An electrical cabinet rides on the back of a cutting gantry, in metal dust that must not reach its servo drives. Its open side measures 990 x 570 mm outside, with a bent lip 25 mm wide whose outer bends, top and bottom, take up 4 mm. The lip holds twelve M5 nuts. From the middle of the opening they are at x = 0, ±225 and ±450, y = ±269, and at x = ±480.5, y = 0. A foam strip 20 mm wide and 3 mm thick goes between, to be pressed to 2 mm. Design the closure. It must take an earth wire on an M5 stud, and is opened only for service. A fan keeps a slight pressure inside. One per machine, 100 a year.

Since it is opened only for service, the closure can be screwed on, and hinges, lock and folded edges are saved. It is a flat 2 mm sheet of DC01, laser cut and powder coated, at about 8.7 kg.

It is 990 mm wide but only 562 mm high. Those 4 mm at top and bottom keep it on the flat of the lip, where the foam can seal; over the bends it would gape.

Twelve 5.5 mm holes match the nuts. The screws stand at most 271 mm apart, and they pass through the foam strip, so each presses it where it sits.

A 5 mm hole, 150 mm below the middle, takes the earth stud. Painted steel on foam makes no sure contact with the cabinet, so the door needs its own wire. The corners are rounded to 5 mm.

The model, in FreeCAD:

```python
"""Cabinet door. Its inner face lies on z = 0, and y points down on the machine."""

import FreeCAD as App
import Part
from FreeCAD import Vector

CLEAR = {3: 3.4, 4: 4.5, 5: 5.5, 6: 6.6, 8: 9, 10: 11, 12: 13.5, 16: 17.5}
sheet = 2
seat_z = 845
seat_t = 20
beam_s = 300
beam_z = seat_z + seat_t + beam_s / 2
beam_top = beam_z + beam_s / 2
cabinet_x = (310, 1300)
cabinet_z = (beam_top, 1735)
cabinet_lip = 25
cabinet_mid = (sum(cabinet_x) / 2, sum(cabinet_z) / 2)
cabinet_lip_screws = [(x, z * (cabinet_z[1] - cabinet_mid[1] - 16)) for x in (-450, -225, 0, 225, 450) for z in (-1, 1)]
cabinet_jamb_x = (cabinet_x[1] - cabinet_x[0] - cabinet_lip) / 2 - sheet
cabinet_door_screws = cabinet_lip_screws + [(-cabinet_jamb_x, 0), (cabinet_jamb_x, 0)]
door_earth = (0, 150)

cabinet_w = cabinet_x[1] - cabinet_x[0]
cabinet_h = cabinet_z[1] - cabinet_z[0]

door = Part.makeBox(cabinet_w, cabinet_h - 8, sheet, Vector(-cabinet_w / 2, 4 - cabinet_h / 2, 0))
door = door.makeFillet(5, [e for e in door.Edges if e.BoundBox.ZLength > sheet / 2])

holes = [Part.makeCylinder(CLEAR[5] / 2, sheet, Vector(x, y, 0)) for x, y in cabinet_door_screws]
holes.append(Part.makeCylinder(5 / 2, sheet, Vector(*door_earth, 0)))

result = door.cut(holes)
Part.show(result)
```
